We need the loose jaw that holds a robot's supply cable at its tail. The cable is 6 mm, inside a rubber boot 8.8 mm across, along the x axis.

The fixed jaw lies on the far side of the centre line. It is 22 mm wide, its face is 0.15 mm off the centre line, and its groove has a 4 mm radius. It has M2.5 threads, 6 mm deep, at x = 44.4, y = ±7.5, for screws 16 mm long. A flange on it ends at x = 39.75 and must not be touched.

An end cap bears on both jaws at x = 53. Two of its M2.5 screws, in 2.9 mm holes, enter this part, 8 mm to each side of the centre line and 8 mm away from it; they reach in 3.6 mm. The cap has to fit with the jaws open or drawn shut.

The cable is dragged behind the robot and tugged by hand, and the cap can be pressed with 57 N. Make two a year.

Since the cap screws into this jaw as well as the fixed one, it must carry threads and stay true under the clamp screws. I mill it from 6061-T6 flat bar.

It is 22 mm wide like its partner and 10.85 mm high. It runs from x = 40.25 to 53, so it stays 0.5 mm off the flange and ends level for the cap. A groove of 4 mm radius closes the bore to 8 mm, which squeezes the boot by 0.8 mm. The jaws meet with a gap of 0.3 mm, small enough that the cap's 2.9 mm holes still fit when it is drawn shut.

The clamp screws pass through 2.9 mm holes. With the head on the outer face, a 16 mm screw takes almost 5 mm of thread in the fixed jaw.

The cap's two threads are 4.7 mm deep, and their drilled ends stop about 1.5 mm short of the clamp holes, which lie almost in line with them.

The model, in FreeCAD:

```python
"""Tether clamp."""

import FreeCAD as App
import Part
from FreeCAD import Vector

LINK = 70
RUN = 0.5  # between this jaw and the fixed jaw's flange
M25 = (2.5, 0.45, 4.5, 2.5, 2)
M25_CLEAR = 2.9
TAPPED = 4.7
TAP_DRILL, TAP_RUN_OUT = M25[0] - M25[1], 2 * M25[1]
SERVO_L = 46.5
SERVO_NOSE = 11.25
SERVO_BACK = SERVO_NOSE - SERVO_L
SERVO_END = LINK + SERVO_BACK
TAIL_END = 58
TAIL_WALL = 5
TAIL_SQUARE = 16
ANCHOR_W = 22
FLANGE_T = 5
GRIP_D = 8
GRIP_GAP = 0.3
FLANGE_END = SERVO_END + FLANGE_T
ANCHOR_END = TAIL_END - TAIL_WALL
CLAMP_X = 44.4
CLAMP_SPAN = 15


def tapped_hole(depth):
    """An M2.5 thread down from z = 0, and the drilled hole beyond it."""
    drilled = depth + TAP_RUN_OUT
    thread = Part.makeCylinder(M25[0] / 2, depth, Vector(0, 0, -depth))
    drill = Part.makeCylinder(TAP_DRILL / 2, drilled, Vector(0, 0, -drilled))
    return thread.fuse(drill).removeSplitter()


def jaw(start):
    """One half of the tether clamp, below the body's axis, with two tapped holes for the tail cap."""
    length = ANCHOR_END - start
    half = Part.makeBox(length, ANCHOR_W, (ANCHOR_W - GRIP_GAP) / 2, Vector(start, -ANCHOR_W / 2, -ANCHOR_W / 2))
    half = half.cut(Part.makeCylinder(GRIP_D / 2, length, Vector(start, 0, 0), Vector(1, 0, 0)))
    for y in (-TAIL_SQUARE / 2, TAIL_SQUARE / 2):
        hole = tapped_hole(TAPPED)
        hole.Placement = App.Placement(Vector(ANCHOR_END, y, -TAIL_SQUARE / 2), App.Rotation(Vector(0, 1, 0), 90))
        half = half.cut(hole)
    return half


clamp = jaw(FLANGE_END + RUN)
for y in (-CLAMP_SPAN / 2, CLAMP_SPAN / 2):
    clamp = clamp.cut(Part.makeCylinder(M25_CLEAR / 2, ANCHOR_W, Vector(CLAMP_X, y, -ANCHOR_W / 2)))

result = clamp.removeSplitter()
Part.show(result)
```
